Four of these stand between a fixed shroud and an orbiting sanding platen. They let the platen travel and keep it from turning.
- Each end is a steel disc, 8 mm across, with a boss 5 mm across and 3 mm high pointing into the part. A hole with an M3 thread for the fixing screw runs right through disc and boss. The discs' inner faces are 16 mm apart.
- The lower end is fixed. The upper one runs round a circle of 1.5 mm radius without turning, at 5,000 to 10,000 rpm, for two shifts a day.
- The platen's bearing takes the contact force; the part feels mainly bending and shear.
- Sanding dust all round; ambient 0 to 45 °C.
- 800 a year.

At up to 167 cycles a second, heat and fatigue decide. Natural rubber returns most of the energy put into it and resists crack growth, so I choose it over oil-proof grades, which this place doesn't need.

Between the two bosses 10 mm of rubber is free to move. A travel of 1.5 mm shears it by 15%.

Both ends are held square, so the column bends into an S, with the greatest moment at its ends. It is therefore 8 mm thick there and narrows in one long arc to 6.5 mm at the middle. The arc spreads the strain and leaves no notch where a crack could start.

The last 3 mm at each end are cylindrical and wrap the steel boss with 1.5 mm of rubber. The part is vulcanised onto both ends in the mould, which bonds face and boss through a coat of primer. The ends' threaded holes are open toward the rubber, so an M3 plug is first screwed into each from outside, flush with the boss's tip. It gets no primer and is unscrewed after moulding. The mould parts along the axis, since the waist would lock in any other.

The part in FreeCAD (millimetres):

```python
"""Post. A waisted rubber column, vulcanised onto a tapped steel end at its foot and at its top. The origin is its middle."""

import FreeCAD as App
import Part
from FreeCAD import Vector

POST_D = 8
POST_WAIST_D = 6.5
POST_L = 16
END_BOSS_D = 5
END_BOSS_H = 3

end, shoulder = POST_L / 2, POST_L / 2 - END_BOSS_H

waist = Part.Arc(
    Vector(POST_D / 2, 0, -shoulder),
    Vector(POST_WAIST_D / 2, 0, 0),
    Vector(POST_D / 2, 0, shoulder),
).toShape()
outline = Part.makePolygon([
    Vector(POST_D / 2, 0, shoulder),
    Vector(POST_D / 2, 0, end),
    Vector(END_BOSS_D / 2, 0, end),
    Vector(END_BOSS_D / 2, 0, shoulder),
    Vector(0, 0, shoulder),
    Vector(0, 0, -shoulder),
    Vector(END_BOSS_D / 2, 0, -shoulder),
    Vector(END_BOSS_D / 2, 0, -end),
    Vector(POST_D / 2, 0, -end),
    Vector(POST_D / 2, 0, -shoulder),
])
profile = Part.Face(Part.Wire([waist] + outline.Edges))
part = profile.revolve(Vector(0, 0, 0), Vector(0, 0, 1), 360)

result = part
Part.show(result)
```
